Design the wheel body for a 1.8 kg model buggy. Positions run outward from the wheel's middle plane.

- A rubber tyre sits on it: inner radius 31 mm, beads 30.6 mm apart over their outer faces.
- It is driven by a hexagon 12 mm across flats that lies at 4.5 to 9 mm.
- An M4 stud runs on to 17 mm. It takes a lock nut 7 mm across flats and 5 mm high, fitted from outside with a socket.
- On the inner side, hub and steering joint reach about 26 mm from the axis. The hub's barrel, 15 mm across, ends at 4 mm.
- The load is 18 N on one wheel and 0.7 N·m of drive torque.
- The workshop needs 20 a year.

The hub fills the wheel's inner side, so everything that joins centre and rim has to lie outboard. The web stands at 9 to 11 mm, against the hexagon's end, and five pairs of 2 mm spokes run from it to the rim.

The rim's wall is 1.7 mm, which puts its inside at 29.3 mm, about 3 mm clear of the steering joint. Lips 1.2 mm high at both edges hold the tyre's beads, which are glued.

The hexagon socket is 12.2 mm across flats and 4 mm deep. It starts at 5 mm, so it stays 1 mm off the hub's barrel. The stud passes a 4.3 mm hole, and an 11.4 mm recess outside leaves room for the nut and a thin socket.

Open spokes and two lips would need a mould with moving parts. At 20 pieces a year, sintered PA12 is cheaper. It is tumbled and painted silver, with socket and bead seats masked to keep their fit.

The part in build123d (millimetres):

```python
"""Rim."""

from build123d import *

RUN = 0.2
B_WHEEL_Y = 80
RIM_R, RIM_LIP_R, RIM_HALF, RIM_LIP, RIM_WALL, SPOKES = 31, 32.2, 16.5, 1.2, 1.7, 5
WHEEL_HEX = 12  # the 12 mm hexagon drive of model cars
SHAFT_Z = 58
HEX_AT = (14.2, 19)
ARM = (49, -13)
BONE_IN = (21, SHAFT_Z)
KINGPIN_Y = BONE_IN[0] + ARM[0]
CUT = Mode.SUBTRACT
UP = (Align.CENTER, Align.CENTER, Align.MIN)
BOTH = (1, -1)


def ends(x, y, z):
    """The two ends of a line along the axis whose coordinate is given as (from, to)."""
    return [Vector(*(c[k] if isinstance(c, tuple) else c for c in (x, y, z))) for k in (0, 1)]


def boss(d, x, y, z, mode=Mode.ADD):
    a, b = ends(x, y, z)
    with Locations(Plane(a, z_dir=b - a)):
        Cylinder(d / 2, (b - a).length, align=UP, mode=mode)


def hole(d, x, y, z):
    boss(d, x, y, z, CUT)


def outline(plane, corners, r=0):
    with BuildSketch(plane) as sketch:
        with BuildLine():
            Polyline(*corners, close=True)
        make_face()
        if r:
            fillet(sketch.vertices(), r)
    return sketch.sketch


def bar(plane, a, b, width):
    """A strip with round ends about a and b."""
    with BuildSketch(plane) as sketch:
        SlotCenterPoint(((a[0] + b[0]) / 2, (a[1] + b[1]) / 2), b, width)
    return sketch.sketch


def hexagon(flats, turn=30):
    with BuildSketch() as sketch:
        RegularPolygon(flats / 2, 6, major_radius=False, rotation=turn)
    return sketch.sketch


def plate(sketch, axis, span, mode=Mode.ADD):
    """Extrudes a sketch that lies through the origin over a span along the axis."""
    a, b = span if isinstance(span, tuple) else (-span / 2, span / 2)
    extrude(sketch.moved(Pos(axis.direction * a)), b - a, dir=axis.direction, mode=mode)


def turned(profile, mode=Mode.ADD):
    """Revolves (radius, z) corners about z."""
    revolve(outline(Plane.XZ, profile), Axis.Z, mode=mode)


def closed(profile):
    return [(0, profile[0][1]), *profile, (0, profile[-1][1])]


RIM_WEB = (KINGPIN_Y + HEX_AT[1] - B_WHEEL_Y, KINGPIN_Y + HEX_AT[1] - B_WHEEL_Y + 2)

inside, bead = RIM_R - RIM_WALL, RIM_HALF - RIM_LIP
with BuildPart() as spoke:
    for s in BOTH:
        plate(bar(Plane.XY, (6.5, 3.6 * s), (inside - 0.2, 1.1 * s), 2), Axis.Z, (RIM_WEB[0], RIM_HALF - 1))
    turned([(0, RIM_HALF - 3), (inside + 2, RIM_HALF - 1.2), (inside + 2, RIM_HALF), (0, RIM_HALF)], CUT)
with BuildPart() as rim:
    half = [(inside, RIM_HALF - 0.8), (inside + 0.8, RIM_HALF), (RIM_LIP_R - 0.4, RIM_HALF), (RIM_LIP_R, RIM_HALF - 0.4), (RIM_LIP_R, bead), (RIM_R, bead)]
    turned([*half, *((r, -z) for r, z in reversed(half))])
    turned(closed([(8.7, RIM_WEB[0] - 4), (8.7, RIM_WEB[1]), (7, RIM_HALF - 2.3)]))
    with PolarLocations(0, SPOKES):
        add(spoke.part)
    plate(hexagon(WHEEL_HEX + RUN), Axis.Z, (0, RIM_WEB[0]), CUT)
    hole(4.3, 0, 0, RIM_WEB)
    hole(11.4, 0, 0, (RIM_WEB[1], RIM_HALF))

result = rim.part
```
